Two of a toy drone's four rotors turn anticlockwise, seen from above in flight; this is their propeller. Each must lift 0.34 N at 6,200 rpm to hover, on no more than 4 mN m, and 0.54 N at 7,900 rpm. It can reach 11,000 rpm. Heights z are negative upward in flight, from the arm's seam; mm.

- Drive sleeve: 4.4 across at its end, at z -29.2, and 4.6 at z -19. Its two flats start at z -18.7, 3.7 apart, and draft to 3.5 apart at the end. A pilot hole 4.9 deep in the end takes a 1.4 x 6 mm screw with a head of 2.7 x 1.15.
- Gear housing: its nose ends at z -18.2.
- Body: its top lies at z -17 and reaches under the disc.
- Guard rim: 58 from the axis at its nearest, reaching up to z -24.5.
- Next rotor axis: 120 away.
- Arm: two pips on top of its root mark an anticlockwise rotor, one pip a clockwise one.

Owners change propellers at home and must not mix up the two hands. Blades will hit walls and fingers. 200,000 a year.

Lift per watt grows with the disc, so I take the radius to 55 mm, 3 mm short of the guard rim. Two blades, nearly 18 mm wide at their widest, twist from 27 degrees near the hub to about 11 at the tip, with a slight camber.

PP bends when it strikes something and springs back, and it moulds well at this thickness: about 1.3 mm at mid-chord near the hub, falling to under 0.9 mm at the tip. The edges stay at least 0.7 mm thick and the tip corners are rounded, for fingers' sake.

The hub is 6.8 mm across and runs from z -19 to -32, with the blades at -27. Its socket fits the sleeve's flats with about 0.17 mm of play, so the flats carry the torque and one screw only holds it on. The screw's head sinks into the hub. Two raised pips on each blade mark this hand.

The part in CadQuery (millimetres):

```python
"""Propeller CCW."""

import math
import cadquery as cq

PIN_DRAFT = 0.6
CLEAR_D = 1.6
WELL_D = 3.0
PIP_D = 1.2
PIP_PITCH = 2.6
BLADE_PIP_R = 12
SLEEVE_D, SLEEVE_FLATS, SLEEVE_END = 4.4, 3.6, -29.2
PROP_R, BLADE_Z, HUB_D, HUB_Z, HUB_FLOOR = 55, -27, 6.8, (-19, -32), 1.6
LEADING = [(2, -2.6), (5, -4.9), (9, -7), (14, -8.4), (20, -9.7), (29, -10.6), (38, -10.1), (46, -8.5), (PROP_R, -5.7)]
TRAILING = [(2, 1.6), (6, 1.1), (10, 1.6), (15, 3.3), (20, 5), (30, 7.1), (37, 7.5), (46, 6.8), (PROP_R, 5)]
BLADE = ((1.5, -0.8, 5, 24, 1.5), (8, -2.4, 6, 27, 1.4), (16, -2.5, 8, 25, 1.25), (25, -2, 10, 20.5, 1.1), (35, -1.5, 10.5, 16.5, 1.0), (45, -1, 9.5, 13.5, 0.9), (57, -0.3, 7, 11, 0.85))
CAMBER, EDGE_T, TIP_R = 0.09, 0.7, 1.8


def tan(degrees):
    return math.tan(math.radians(degrees))


def peg(d, root, tip, draft=PIN_DRAFT, at=(0, 0)):
    """A drafted boss or core pin, d across at its tip."""
    length = abs(tip - root)
    return cq.Solid.makeCone(d / 2 + length * tan(draft), d / 2, length, cq.Vector(*at, root), cq.Vector(0, 0, tip - root))


def mix(a, b, share):
    return tuple(p + (q - p) * share for p, q in zip(a, b))


def chord_line(section, across, lift=0.0):
    """A point of the cambered, pitched chord; across runs from -1 at the leading edge to 1."""
    r, middle, half, pitch, _ = section
    return cq.Vector(r, middle + across * half, BLADE_Z + across * half * tan(pitch) - CAMBER * half * (0.6 - across ** 2) + lift)


def blade_sheet():
    wires = []
    for s in BLADE:
        faces = [[chord_line(s, a, way * (EDGE_T if a else s[4]) / 2) for a in (-1, 0, 1)] for way in (1, -1)]
        wires.append(cq.Wire.assembleEdges([
            cq.Edge.makeThreePointArc(*faces[0]),
            cq.Edge.makeLine(faces[0][2], faces[1][2]),
            cq.Edge.makeThreePointArc(*faces[1][::-1]),
            cq.Edge.makeLine(faces[1][0], faces[0][0]),
        ]))
    return cq.Solid.makeLoft(wires)


def socket_outline(plane, inset=0.0):
    """A circle with two flats, drawn on the given workplane."""
    r = SLEEVE_D / 2 + 0.14 - inset
    h = (SLEEVE_FLATS + 0.26) / 2 - inset
    x = math.sqrt(r ** 2 - h ** 2)
    return (
        plane.moveTo(-x, -h)
        .lineTo(x, -h)
        .threePointArc((r, 0), (x, h))
        .lineTo(-x, h)
        .threePointArc((-r, 0), (-x, -h))
        .close()
    )


top, end = HUB_Z
blade = (
    cq.Workplane("XY", origin=(0, 0, end))
    .moveTo(*LEADING[0])
    .spline(LEADING[1:], includeCurrent=True)
    .lineTo(*TRAILING[-1])
    .spline(TRAILING[-2::-1], includeCurrent=True)
    .close()
    .extrude(top - end + 2)
    .edges("|Z and >X")
    .fillet(TIP_R)
    .intersect(cq.Workplane(obj=blade_sheet()))
)
for along in (-PIP_PITCH / 2, PIP_PITCH / 2):
    x, y, z = chord_line(mix(BLADE[1], BLADE[2], (BLADE_PIP_R + along - BLADE[1][0]) / (BLADE[2][0] - BLADE[1][0])), 0).toTuple()
    blade = blade.union(cq.Workplane(obj=peg(PIP_D - 0.2, z - 0.2, z - 1.1, 15, (x, y))))

r = HUB_D / 2
prop = (
    cq.Workplane("XZ")
    .polyline([(0, end), (r - 0.5, end), (r, BLADE_Z - 1.5), (r, BLADE_Z + 1.5), (r - 0.1, top), (0, top)])
    .close()
    .revolve(360, (0, 0, 0), (0, 1, 0))
    .edges("<Z")
    .fillet(0.7)
    .union(blade)
    .union(blade.rotate((0, 0, 0), (0, 0, 1), 180))
)

# socket for the sleeve's flats
depth = top - SLEEVE_END
mouth = socket_outline(cq.Workplane("XY", origin=(0, 0, top)))
socket = socket_outline(mouth.workplane(offset=-depth), depth * tan(0.5)).loft(combine=False)
prop = prop.cut(socket)

# room for the gate mark on the sleeve's end
gate = cq.Workplane("XY", origin=(0, 0, SLEEVE_END)).slot2D(SLEEVE_D - 0.5, CLEAR_D - 0.3).extrude(-0.5)
prop = prop.cut(gate)

clearance = cq.Workplane("XY", origin=(0, 0, end)).circle(CLEAR_D / 2).extrude(SLEEVE_END + 1 - end)
well = cq.Workplane(obj=peg(WELL_D, end, SLEEVE_END - HUB_FLOOR))
prop = prop.cut(clearance).cut(well)

result = prop
```
